At a robot's elbow a lip seal, 60 × 90 × 8, needs something to run on, because the shaft beneath it is only 50 mm. The same piece must pass the lock nut's push to the inner ring of a taper roller bearing.

Zero is the back of that ring; count outward. The seal stands from 3 to 11 mm. The shaft is 50 mm in diameter up to 7 mm, then relieved, and its M45 × 1.5 thread runs from 11 to 23 mm. The nut is 10 mm thick and bears on a ring up to 56 mm in diameter; it may not stand beyond the thread.

The elbow swings slowly back and forth all day, two shifts, in grease on one side and glass dust on the other. One per robot, 20 robots a year. It must slide on by hand when the bearing is set.

A seal lip with glass dust beside it wears a groove in soft steel. The sleeve is therefore turned from C45, hardened, and then ground on its running face, in its bore and on both ends: hardening can move a ring of this size by more than the 0.03 mm of play in the bore. If it does wear, it is changed without touching the shaft.

The outside is 60 mm, the seal's size. The bore is 50.03, so it slides on by hand and still sits central. That leaves a 5 mm wall, and the nut bears on the ring between 51 and 56 mm.

Length is the real choice. It must pass the seal's end at 11 mm, and the 10 mm nut must stay on a thread that ends at 23, so between 11 and 13 is possible. I take 12: the sleeve ends 1 mm past the seal, its running face 0.5 mm past, and the nut ends at 22.

Chamfers of 0.5 mm break both outer edges. The bore has one too, at the nut's end. They don't bring the seal's lip over by themselves: the end is still 59 mm, and a 60 mm seal wants to start from about 56. So before the nut goes on, the seal is pushed over a greased fitting cone that stands against the sleeve's end and rises from 55 to 59 mm.

The part in OpenSCAD (millimetres):

```openscad
// Elbow sleeve.

$fn = 180;

lead = 0.5; // lead-in chamfer
SLIP = 0.03;
ELBOW_BEARING_BORE = 50;
ELBOW_SEAL_BORE = 60;
SLEEVE_T = 12;

r_in = (ELBOW_BEARING_BORE + SLIP) / 2;
r_out = ELBOW_SEAL_BORE / 2;
length = SLEEVE_T;

rotate_extrude()
    polygon([
        [r_in, 0],
        [r_out - lead, 0],
        [r_out, lead],
        [r_out, length - lead],
        [r_out - lead, length],
        [r_in + lead, length],
        [r_in, length - lead]
    ]);
```
